A lever latch steadies the tail fairing of a survey drone. Its fixed half needs a support that stands on the tail deck, since the fairing's top is well above it.

Requirements, with heights from the top of the washer on the deck:
- The latch's underside is at 72.5 mm. One M4 countersunk screw holds it and reaches 6 mm below that level.
- From below, one M4 screw comes up through the deck and reaches 7 mm above the washer. The washer is 18 mm across.
- The support passes through an opening in a metal frame, about 32 mm wide at that place.
- The latch pulls up to 30 N fore and aft at the top. Flight loads go elsewhere.
- Outdoors, −20 to 50 °C.
- 150 a year.

Two screws on one line and a fixed height call for a plain round pillar. I take 9.525 mm (3/8 inch) bright bar in 6061-T6. Its outside needs no cutting, so the lathe only faces, chamfers, drills and taps the ends.

At the foot, 30 N × 72.5 mm = 2.2 N·m. The bar's section is 85 mm³, which gives 26 MPa solid and little more round the tapped hole. The diameter is therefore set by a wall of about 2.8 mm round the M4 thread and by a broad foot on the washer, and it leaves ample room in the opening.

Both ends are the same, so the post can't go in upside down. Each has 9 mm of full thread for screws that reach 6 and 7 mm, and a drilled hole that runs on to 12 mm. The middle stays solid. A 0.5 mm chamfer takes off the sharp rims.

The model, in CadQuery:

```python
"""Tail post."""

import cadquery as cq

FRAME = 4
TAIL_DECK_Z = 432
WASHER = (18, 1.52)
TAIL_LATCH_Z = 508
TAIL_POST = 9.525


def turned(*profile):
    """A round piece about z, from its half section (radius, z)."""
    return cq.Workplane("XZ").polyline(profile).close().revolve(360, (0, 0, 0), (0, 1, 0))


PILLAR_Z = TAIL_DECK_Z + FRAME / 2 + WASHER[1]
POST_TALL = TAIL_LATCH_Z - PILLAR_Z
d = TAIL_POST
tall = POST_TALL

r, end = d / 2, [(0, 13), (1.65, 12), (1.65, 9), (2, 9), (2, 0)]
end += [(r - 0.5, 0), (r, 0.5)]

result = turned(*end, *((x, tall - z) for x, z in end[::-1]))
```
